Four of these per machine, 1,200 a year, carry a meat hopper above a wheeled base. Take the top of the base rail as height zero and the machine's centre plane as the side datum.

The base rail is 50 mm wide, with its outer face 320 mm from the centre plane. Overhead, a level cross rail of 50 mm square tube joins each pair. Its centreline is 370 mm up, and it must meet this part's centreline 229.4 mm from the centre plane. At the foot, this part's centreline stands 294.6 mm out.

One of them may briefly take 1.8 kN downward when the floor is uneven. People also push the machine sideways. It is hosed every day, and dirt must find no open ends.

Going 65.2 mm inward over 370 mm of height sets a lean of 10°. I use the cross rail's section, 50 × 50 × 3 mm tube in 304, so that the two mitred faces match and weld closed all round. Strength does not decide it: 1.8 kN on roughly 550 mm² is only 3 MPa. The square section also resists sideways pushing at its welded ends.

The centreline is 370 / cos 10° = 375.7 mm long. The foot is sawn 10° off square to sit flat on the base rail. At the top, leg and cross rail meet at 100°, so each is cut at half of that, 40° off square.

Two saw cuts finish the part. It has no holes, and the same piece serves all four corners when turned.

The model, in FreeCAD:

```python
"""Leg, lying along x with the middle of its centreline at the origin.

The foot is at -x, the cross rail's end at +x, and the leg's outer side faces +y.
DECK and TOP are heights above the floor.
"""

import math
import FreeCAD as App
import Part
from FreeCAD import Vector

TUBE, TUBE_WALL, TUBE_R = 50, 3, 4
CASTOR_H = 155
PAD_T = 15
DECK = CASTOR_H + PAD_T + TUBE  # top of the base rails
TOP, SPLAY = 615, 10  # top of the leg frames, lean of the legs
LEG_L = (TOP - TUBE / 2 - DECK) / math.cos(math.radians(SPLAY))
LEG_MITRE = (90 - SPLAY) / 2
length = LEG_L
start = SPLAY
end = LEG_MITRE


def rounded_bar(bar_length, side, radius):
    """Square bar centred on the origin, its edges along x rounded."""
    bar = Part.makeBox(
        bar_length, side, side, Vector(-bar_length / 2, -side / 2, -side / 2)
    )
    long_edges = [e for e in bar.Edges if abs(e.tangentAt(e.FirstParameter).x) > 0.9]
    return bar.makeFillet(radius, long_edges)


bore = rounded_bar(length + 2 * TUBE, TUBE - 2 * TUBE_WALL, TUBE_R - TUBE_WALL)
tube = rounded_bar(length + 2 * TUBE, TUBE, TUBE_R).cut(bore)

# side view of the leg between its two mitres, taller than the tube
start_run = TUBE * math.tan(math.radians(start))
end_run = TUBE * math.tan(math.radians(end))
points = [
    Vector(-length / 2 + start_run, -TUBE, -TUBE),
    Vector(length / 2 - end_run, -TUBE, -TUBE),
    Vector(length / 2 + end_run, TUBE, -TUBE),
    Vector(-length / 2 - start_run, TUBE, -TUBE),
]
mitred = Part.Face(Part.makePolygon(points + points[:1])).extrude(Vector(0, 0, 2 * TUBE))

result = tube.common(mitred)
Part.show(result)
```
